- Fixed wall between the coarse and the fine grinding station, so that coarse grit doesn't reach the fine wheel. It also shares the exhaust between the two.
- Datum: index axis on the machine base; y rearward, z up. The part stands in the plane x = 0.
- Above: the roof's underside at z = 462, from y = 283 to 502. In front of it a removable hood has its underside at the same height.
- Below: a divider turns with the table and stops in this plane. Its top is at z = 308 and its end at 450 mm radius.
- The table's top is at z = 135 and slopes down from 430 mm radius to its edge at 480.
- Front: the back of a bent curtain, at y = 1.6. Rear: the chamber wall's inner face at y = 501.1, with a 100 mm exhaust mouth at x = 0, z = 345.
- Spray of pure water and silicon slurry. 30 a year.

The table's divider has to pass, so the baffle can't reach down to the table everywhere. It is an L: a band from z = 311 to 462 over the divider, and a leg at the rear that goes down to z = 138, beyond the divider's end. Together with the divider it closes the plane between the stations, except for narrow gaps and the space under the leg, at the table's sloping edge.

The narrow gaps are 3 mm over the divider and 4 mm at its end, for a table that turns past them. At the fixed parts they are smaller: 1.4 mm to the curtain and 1 mm to the rear wall. There the edge stands right across the exhaust mouth and halves it, so each station is drawn off on its own side.

I cut it by laser from 1.9 mm 304 stainless, which stands the slurry, and weld it under the roof along their common 217 mm. The front part reaches on under the hood without being fixed to it, so the hood can still be lifted off.

The part in CadQuery (millimetres):

```python
"""Chamber baffle. Between the coarse and the fine station; it parts the mouth of the exhaust between them."""

import cadquery as cq

SHEET = 1.9
BED_Z = 640
WORK_Z = 920

WORK = WORK_Z - BED_Z
TABLE_TOP = 135
DIVIDER_REACH = 450
DIVIDER_TOP = WORK + 28
PAN_Y = 503
LID_Z = 462
CURTAIN_Z = DIVIDER_TOP + 3

end, leg, low = PAN_Y - SHEET - 1, DIVIDER_REACH + 4, TABLE_TOP + 3

baffle = (
    cq.Workplane("YZ")
    .moveTo(3, LID_Z)
    .lineTo(3, CURTAIN_Z)
    .lineTo(leg - 1, CURTAIN_Z)
    .tangentArcPoint((leg, CURTAIN_Z - 1), relative=False)
    .lineTo(leg, low)
    .lineTo(end, low)
    .lineTo(end, LID_Z)
    .close()
    .extrude(SHEET / 2, both=True)
)

result = baffle
```
